Case for a belt between an actuator's screw and its motor. Datum: screw axis and body's rear face; z rearward, y toward the motor axis at y 46.5.

- Body: M5 threads on a 34 mm square; 31.96 mm centring ring to z 7.5; 2 mm pin at x 12.6, y −19.6, 3.5 mm proud.
- Motor flange, face at z 4, lower edge at y 22.2: M3 threads at x ±13.5, y 46.5 ± 10; two 2.5 mm pins at (6, 61.5) and (−6, 31.5). It must slide 1 mm along y. A 14 mm hub passes through, and at assembly the motor's 16.4 mm pulley with it.
- Pulleys (largest 20.5 mm) and belt: from z 8.5.
- Lid at z 20.5: M3 screws at x ±19.7, y 0 and 46.5; 2 mm pin holes at x 9, y −19.75 and 66.25.
- Foam gaskets at all three joints, squeezed from 2 to 1.3 mm.
- Nothing below y −24.
- Motor unit about 1 kg; 540 N between lid and body.
- Hose water; 3,000 a year.

A deep box with bosses, needed 3,000 times a year, pays for a die. It is cast in A380, open to the rear, with 1.5 degrees of draft outside and 3 inside. The walls are 3.2 mm at the rim and thicken toward the floor. Only the three sealing faces, the gasket's recess, the pilot, the holes and the slots are milled.

The box is 46 x 92 mm and reaches down to y −22.75. Round the screw a boss seats on the body under the four M5 screws, whose heads sit on columns at z 10. A 32 mm bore centres it. The gasket lies inside the screws, in a recess 41 mm across and 1.3 mm deep.

The motor sits on a land 37 mm square that stands 1.3 mm above its gasket's face, so this joint also closes on metal. Slots 3.4 mm wide pass the clamp screws. Slots 2.55 mm wide guide the pins, so the motor slides straight while the belt is tensioned. A 24 mm hole passes the hub.

The model, in CadQuery:

```python
"""Belt housing."""

import math
import cadquery as cq

CENTRES = 46.5
EDGE, LEAD_IN = 0.3, 0.5
PITCH = {3: 0.5, 5: 0.8, 8: 1.25}  # coarse threads
CLEAR = {3: 3.4, 5: 5.5}
GASKET_GAP = 1.3
PIN_D, PIN_DRILL_D, PIN_SLIP_D, PAST_REAMER = 2, 1.9, 2.05, 0.6
LOCATOR_L, LOCATOR_DEPTH = 8, 4.5  # the pins that clock housing, plate and motor
LOCATOR_ROOM = LOCATOR_L - LOCATOR_DEPTH + 0.5
GUIDE_D = 2.5  # the motor's guide pins (m6) end in slots that are open to the belt, so only their press fit holds them
GUIDE_SLOT_W = GUIDE_D + 0.05
REAMER_DRILL = {PIN_D: PIN_DRILL_D}
BOLT_SQUARE = 34
EAR_R = 4.5
BODY_LOCATOR = (12.6, -19.6)
BOLTS = [(i * BOLT_SQUARE / 2, j * BOLT_SQUARE / 2) for i, j in ((1, 1), (-1, 1), (-1, -1), (1, -1))]
HOLDER_PILOT = 32
BOX_W, BOX_H, BOX_R = 46, 92, 5
BOX_WALL = 3.2
BOX_BLEND = 1.6
HOUSING_L = 20.5
BOSS_L = 8
LAND_Z = 4
PAD_Z = LAND_Z + GASKET_GAP
BOSS_W, BOSS_TOP = 43.8, 21.4
DRAFT_OUT, DRAFT_IN = 1.5, 3  # the sides lean for the die
COLUMN_R, BOLT_SEAT, BOLT_HEAD_D = 6.2, 10, 9
BODY_GASKET_D = 41  # its recess lies inside the bolts, so that the boss seats on the body under them
MOTOR_HOLE_D, MOTOR_SLIDE, LAND_W, LAND_R = 24, 1, 37, 3  # the motor's adapter is clamped on a raised land, and slides to tension the belt
MOTOR_CLAMPS = [(i * 13.5, j * 10) for i, j in ((1, 1), (-1, 1), (-1, -1), (1, -1))]
MOTOR_GUIDES = [(i * 6, i * 15) for i in (1, -1)]  # two pins of the adapter run in slots of the land
PLATE_SCREWS = [(i * 19.7, y) for y in (0, CENTRES) for i in (1, -1)]
PLATE_BOSS_R, PIN_BOSS_R, PLATE_TAP = 5.7, 4, 6.5
PLATE_LOCATORS = [(9, CENTRES / 2 + i * (BOX_H / 2 - 3)) for i in (1, -1)]  # both to one side, so that the plate fits one way up only


def turned(profile):
    """A solid of revolution about Z, from the diameters and heights of its half section."""
    return cq.Workplane("XZ").polyline([(d / 2, z) for d, z in profile]).close().revolve(360, (0, 0), (0, 1))


def drill_point(d):
    return d / 2 / math.tan(math.radians(70))


def drill_depth(size, depth):
    """How deep the full diameter of the tap drill goes under a blind thread."""
    return round(depth + 2 * PITCH[size], 1)


def tap_drill(size):
    return round(size - PITCH[size] + 0.01, 1)


def tapped_hole(size, depth):
    """A blind tapped hole that runs from the origin toward -Z."""
    core, drilled = tap_drill(size), drill_depth(size, depth)
    return turned([(size, 0), (size, -depth), (core, -depth), (core, -drilled), (0, -drilled - drill_point(core)), (0, 0)])


def pin_hole(d, depth):
    """A blind hole for a locating pin, from the origin toward -Z; one that grips the pin is drilled deeper than it is reamed."""
    core, drilled = d, depth
    profile = [(0, 0), (d + 2 * EDGE, 0), (d, -EDGE)]
    if d in REAMER_DRILL:
        core, drilled = REAMER_DRILL[d], depth + PAST_REAMER
        profile += [(d, -depth), (core, -depth)]
    return turned(profile + [(core, -drilled), (0, -drilled - drill_point(core))])


def rounded_rectangle(w, h, r, y):
    wire = cq.Workplane("XY", origin=(0, y, 0)).rect(w, h).val()
    return wire.fillet2D(r, wire.Vertices())


def box_outline(inset=0.0):
    return rounded_rectangle(BOX_W - 2 * inset, BOX_H - 2 * inset, BOX_R - inset, CENTRES / 2)


def box_opening():
    """The room inside the rim, which passes round the bolt columns and the bosses of screws and pins."""
    opening = cq.Sketch().face(box_outline(BOX_WALL))
    for places, r in ((BOLTS, COLUMN_R), (PLATE_SCREWS, PLATE_BOSS_R)):
        points = [(x + math.copysign(BOX_R / 2, x), y) for x, y in places]
        opening = opening.push(points).slot(BOX_R, 2 * r, mode="s").reset()
    for places, r in ((BOLTS[2:], COLUMN_R), (PLATE_LOCATORS, PIN_BOSS_R)):
        points = [(x, y + math.copysign(BOX_R / 2, y)) for x, y in places]
        opening = opening.push(points).slot(BOX_R, 2 * r, angle=90, mode="s").reset()
    wire = opening.faces().val().outerWire()
    return wire.offset2D(-BOX_BLEND)[0].offset2D(BOX_BLEND)[0]


def tapered(outline, z0, z1, draft):
    """A prism of the outline's size at z0, which narrows toward z1."""
    end = outline.offset2D(-abs(z1 - z0) * math.tan(math.radians(draft)), "intersection")[0]
    prism = cq.Solid.makeLoft([outline.moved(cq.Location((0, 0, z0))), end.moved(cq.Location((0, 0, z1)))], True)
    return cq.Workplane(obj=prism)


def boss_outline(bottom, top, grow=0.0):
    return rounded_rectangle(BOSS_W + 2 * grow, top - bottom + 2 * grow, EAR_R + grow, (top + bottom) / 2)


def housing_room():
    return tapered(box_opening(), HOUSING_L, BOSS_L, DRAFT_IN).faces("<Z").edges().fillet(0.8)


def housing_shell():
    """The outside of the die casting."""
    grow = BOSS_L * math.tan(math.radians(DRAFT_OUT))
    land = (
        cq.Workplane("XY", origin=(0, CENTRES, LAND_Z))
        .rect(LAND_W, LAND_W)
        .extrude(PAD_Z - LAND_Z)
        .edges("|Z")
        .fillet(LAND_R)
    )
    motor_hole = cq.Solid.makeCone(MOTOR_HOLE_D / 2 + 0.4, MOTOR_HOLE_D / 2, 6, cq.Vector(0, CENTRES, LAND_Z - 1))
    return (
        tapered(box_outline(), HOUSING_L, BOSS_L, DRAFT_OUT)
        .union(tapered(boss_outline(-BOSS_W / 2, BOSS_TOP, grow), BOSS_L, 0, DRAFT_OUT))
        .union(tapered(boss_outline(0, CENTRES + BOSS_W / 2, grow), BOSS_L, PAD_Z, DRAFT_OUT))
        .union(land)
        .cut(cq.Workplane(obj=motor_hole))
    )


housing = housing_shell().cut(housing_room())
housing = housing.cut(turned([
    (0, 0),
    (BODY_GASKET_D, 0),
    (BODY_GASKET_D, GASKET_GAP),
    (HOLDER_PILOT + 2 * EDGE, GASKET_GAP),
    (HOLDER_PILOT, GASKET_GAP + EDGE),
    (HOLDER_PILOT, BOSS_L + 1),
    (0, BOSS_L + 1),
]))
housing = (
    housing.faces(">Z")
    .workplane(origin=(0, 0, HOUSING_L))
    .pushPoints(BOLTS)
    .cboreHole(CLEAR[5], BOLT_HEAD_D, HOUSING_L - BOLT_SEAT)
)
for x, y in PLATE_SCREWS:
    housing = housing.cut(tapped_hole(3, PLATE_TAP).translate((x, y, HOUSING_L)))
for x, y in PLATE_LOCATORS:
    housing = housing.cut(pin_hole(PIN_D, LOCATOR_DEPTH).translate((x, y, HOUSING_L)))
housing = housing.cut(
    pin_hole(PIN_SLIP_D, LOCATOR_ROOM).rotate((0, 0, 0), (0, 1, 0), 180).translate((*BODY_LOCATOR, 0))
)
for places, width in ((MOTOR_CLAMPS, CLEAR[3]), (MOTOR_GUIDES, GUIDE_SLOT_W)):
    housing = housing.cut(
        cq.Workplane("XY", origin=(0, CENTRES, LAND_Z))
        .pushPoints(places)
        .slot2D(MOTOR_SLIDE + width, width, 90)
        .extrude(BOSS_L + 0.5 - LAND_Z)
    )
# lead-ins for the guide pins
lead_in_w = GUIDE_SLOT_W + 2 * LEAD_IN
housing = housing.cut(
    cq.Workplane("XY", origin=(0, CENTRES, LAND_Z))
    .pushPoints(MOTOR_GUIDES)
    .slot2D(MOTOR_SLIDE + lead_in_w, lead_in_w, 90)
    .extrude(LEAD_IN + EDGE, taper=45)
)

result = housing
```
